This part carries the motor, the lamp and the spray rod at the tip of a drone's arm. The datum is where the rotor's axis crosses the arm's, x outward and z up. The arm tube, ground to 50 +0/-0.1 mm, ends at x = 26 and has a 4.1 mm hole in each side at x = -45; a lamp with a 49.8 mm spigot, 14 mm long, closes the outer end at x = 68 with M3 screws at x = 60. The motor's flat foot lies at z = 31, with M5 threads at (±16, ±34.5) and 4 mm dowels at (0, ±34.5), and its three 6 mm leads come down at x = 47.5, 8.3 mm apart, in an oval silicone bush of 27 x 10 mm. Two rod plates, 32 mm apart, hang on M5 bolts at x = -28 and 16, z = -38, and the rod's stop has an M6 stud at (52, 9, -44), and leans 14° inward on its way down. The motor gives 430 N of thrust and 24 N m; the controller ends at x = -72. Wet service, 1,200 a year.

Round bore, flat top and clamp ears all run along the arm, so one extruded section in 6061-T6 gives most of the shape. It is sawn to 136 mm, bored from both ends and milled.

The tube enters a 50.05 mm seat for 94 mm and stops on a shoulder at the 47.5 mm core bore, which sets the motor's distance. A 5 mm slit below lets the two M5 bolts close the seat on the tube. These bolts also carry the rod plates, so one pair does both jobs. Two M4 screws at the sides stop the tube from turning.

The motor stands on wings 6 mm thick and 48 mm long, and is bolted from below, so it comes off whole. Thrust bends each wing, where it leaves the 36 mm web under the deck, with 215 N x 16.5 mm, or 12 MPa over its 48 mm. A slot of 27 x 10 mm beyond the tube's end lets the leads down into the bore. The ears are cut away except at the bolts and the stop's foot.

The model, in build123d:

```python
"""Motor mount."""

import itertools
import math
from collections import namedtuple
from build123d import *

X, Y, Z = Vector(1, 0, 0), Vector(0, 1, 0), Vector(0, 0, 1)
SIDES = (1, -1)
PITCH = {3: 0.5, 4: 0.7, 5: 0.8, 6: 1.0, 8: 1.25, 20: 1.5}
CLEAR = {3: 3.4, 4: 4.5, 5: 5.5, 6: 6.6, 8: 9.0}
LEAD_IN = 0.5
TUBE_D = 50
SLIT_W = 5
TUBE_END = 26
MOUNT_BORE, MOUNT_SEAT_D, MOUNT_WING = 47.5, TUBE_D + 0.05, (48, 82, 6)  # the tube stops on a shoulder
MOUNT_HALF, MOUNT_R, MOUNT_TOP, MOUNT_DECK_W, MOUNT_WEB_W = 68, 29, 31, 46, 36
EAR_W, EAR_LOW, EAR_END, EAR_BOSS, MOUNT_BOLTS, MOUNT_BOLT_Z = 32, -46, 60, 7, (-28, 16), -38
MOTOR_SCREW_Y, BEZEL_SCREW_X, MOUNT_SCREW_X = 34.5, 60, -45
MOTOR_SCREWS = [(x, s * MOTOR_SCREW_Y) for x in (-16, 16) for s in SIDES]  # up through the mount's wings: the motor goes on and off whole
MOUNT_DOWELS = [(0, s * MOTOR_SCREW_Y) for s in SIDES]
PHASE_X = 47.5
PHASE_SLOT = (27, 10)
STAY_X = 52
STAY_Y = 9
STAY_LEAN = 14
Drilling = namedtuple("Drilling", "at along d depth how", defaults=["drill"])  # how: drill, flat, bore, ream, tap, tap through


def sin(angle):
    return math.sin(math.radians(angle))


def cos(angle):
    return math.cos(math.radians(angle))


def drill(holes):
    tools = []
    for hole in holes:
        mouth = Plane(origin=hole.at, z_dir=hole.along)
        tools.append(Solid.make_cylinder(hole.d / 2, hole.depth, mouth))
        if hole.how == "tap":
            tools.append(Solid.make_cylinder((hole.d - PITCH[hole.d]) / 2, hole.depth + 2 * PITCH[hole.d], mouth))
    if tools:
        add(tools, mode=Mode.SUBTRACT)


def block(x, y, z, mode=Mode.ADD):
    """A box between two values on each axis."""
    with Locations((min(x), min(y), min(z))):
        Box(abs(x[1] - x[0]), abs(y[1] - y[0]), abs(z[1] - z[0]), align=Align.MIN, mode=mode)


def round_corner(before, corner, after, radius):
    """Start, middle and end of the arc that rounds a corner."""
    back, on = (before - corner).normalized(), (after - corner).normalized()
    half = back.get_angle(on) / 2
    reach = radius * cos(half) / sin(half)
    return corner + back * reach, corner + (back + on).normalized() * (radius / sin(half) - radius), corner + on * reach


def outline(corners, plane=Plane.XY):
    """A sketch through corners (a, b) or (a, b, radius)."""
    points = [Vector(c[0], c[1]) for c in corners]
    turns = [round_corner(points[k - 1], p, points[(k + 1) % len(points)], c[2]) if len(c) == 3 else (p,) for k,
             (p, c) in enumerate(zip(points, corners))]
    edges = []
    for turn, following in zip(turns, turns[1:] + turns[:1]):
        if len(turn) == 3:
            edges.append(Edge.make_three_point_arc(*turn))
        if (following[0] - turn[-1]).length > 1e-6:
            edges.append(Edge.make_line(turn[-1], following[0]))
    return plane * Face(Wire(edges))


def spin(profile, mode=Mode.ADD):
    """Revolves (radius, z) corners about z."""
    revolve(outline(profile, Plane.XZ), Axis.Z, mode=mode)


def across(corners, half, mode=Mode.ADD):
    """Extrudes (x, z) corners to both sides of y = 0."""
    extrude(outline(corners, Plane.XZ), half, both=True, mode=mode)


def lengthwise(section, start, end, mode=Mode.ADD):
    """Extrudes a (y, z) section along x."""
    extrude(Plane.YZ.offset(start) * section, end - start, dir=X, mode=mode)


def turned(profile, holes=()):
    with BuildPart() as piece:
        spin(profile)
        drill(holes)
    return piece.part


def point(place, x=0.0, y=0.0, z=0.0):
    return (place * Pos(x, y, z)).position


def heading(place, way):
    return point(place, *way) - place.position


def mount_section():
    with BuildSketch() as section:
        Circle(MOUNT_R)
        Rectangle(MOUNT_WEB_W, MOUNT_TOP, align=(Align.CENTER, Align.MIN))
        with Locations((0, MOUNT_TOP - MOUNT_WING[2])):
            Rectangle(MOUNT_WING[1], MOUNT_WING[2] + 0.5, align=(Align.CENTER, Align.MIN))
        Rectangle(EAR_W, -EAR_LOW, align=(Align.CENTER, Align.MAX))
        Circle(MOUNT_BORE / 2, mode=Mode.SUBTRACT)
    return section.sketch


def mount_seat(mouth, shoulder):
    """The bore for the tube or the lamp bezel, from its lead-in to its shoulder."""
    r = MOUNT_SEAT_D / 2
    return [(r + LEAD_IN, mouth), (r, mouth - math.copysign(LEAD_IN, mouth)), (r, shoulder), (MOUNT_BORE / 2, shoulder)]


BEZEL_SPIGOT = 14
MOUNT_SEATS = [mount_seat(-MOUNT_HALF, TUBE_END), mount_seat(MOUNT_HALF, MOUNT_HALF - BEZEL_SPIGOT - 1)]
STAY_PLACE = Pos(STAY_X, STAY_Y, EAR_LOW + 2) * Rot(0, 180 + STAY_LEAN, 0) * Rot(0, 0, 90)
STAY_SLOPE = sin(STAY_LEAN) / cos(STAY_LEAN)
MOUNT_HOLES = [*(Drilling((x, y, MOUNT_TOP), -Z, CLEAR[5], MOUNT_WING[2]) for x, y in MOTOR_SCREWS),
               *(Drilling((x, y, MOUNT_TOP), -Z, 4, MOUNT_WING[2], "ream") for x, y in MOUNT_DOWELS),
               *(Drilling((x, EAR_W / 2, MOUNT_BOLT_Z), -Y, CLEAR[5], EAR_W) for x in MOUNT_BOLTS),
               *(Drilling((BEZEL_SCREW_X, s * MOUNT_R, 0), -s * Y, CLEAR[3], MOUNT_R - TUBE_D / 2 + 1) for s in SIDES),
               *(Drilling((MOUNT_SCREW_X, s * MOUNT_R, 0), -s * Y, 4, MOUNT_R - TUBE_D / 2 + 1, "tap through") for s in SIDES),
               Drilling(STAY_PLACE.position, heading(STAY_PLACE, -Z), 6, 11, "tap")]


def phase_slot(low, high, grow=0, mode=Mode.SUBTRACT):
    with BuildSketch(Plane.XY.offset(low)) as slot:
        with Locations((PHASE_X, 0)):
            SlotOverall(PHASE_SLOT[0] + grow, PHASE_SLOT[1] + grow, rotation=90)
    extrude(slot.sketch, high - low, mode=mode)


stay_z, (wing, span, wing_t), deck = STAY_PLACE.position.Z, MOUNT_WING, MOUNT_DECK_W / 2
ears = [(x + s * EAR_BOSS, *corner) for x in MOUNT_BOLTS for s in (-1, 1) for corner in ((-MOUNT_R, 5.5), (EAR_LOW, 4))[::-s]]
with BuildPart() as mount:
    lengthwise(mount_section(), -MOUNT_HALF, MOUNT_HALF)
    across([(-MOUNT_HALF, MOUNT_TOP), (-MOUNT_HALF, -MOUNT_R), *ears, (STAY_X - 9, -MOUNT_R, 5.5),
            (STAY_X - 9, stay_z + 9 * STAY_SLOPE, 1), (EAR_END, stay_z - (EAR_END - STAY_X) * STAY_SLOPE, 1),
            (EAR_END, -MOUNT_R, 5.5), (MOUNT_HALF, -MOUNT_R), (MOUNT_HALF, MOUNT_TOP)], span / 2, Mode.INTERSECT)
    for a, b in itertools.product(SIDES, SIDES):
        corners = [(a * wing / 2, b * deck, 4.5), (a * MOUNT_HALF, b * deck), (a * MOUNT_HALF, b * span), (a * wing / 2, b * span)]
        extrude(outline(corners, Plane.XY.offset(MOUNT_TOP)), wing_t, dir=-Z, mode=Mode.SUBTRACT)
    phase_slot(0, MOUNT_TOP)
    block((-MOUNT_HALF, MOUNT_HALF), (-SLIT_W / 2, SLIT_W / 2), (EAR_LOW, 0), Mode.SUBTRACT)
    for seat in MOUNT_SEATS:
        add(Rot(0, 90, 0) * turned([*seat, (MOUNT_BORE / 2, seat[0][1])]), mode=Mode.SUBTRACT)
    drill(MOUNT_HOLES)

result = mount.part
```
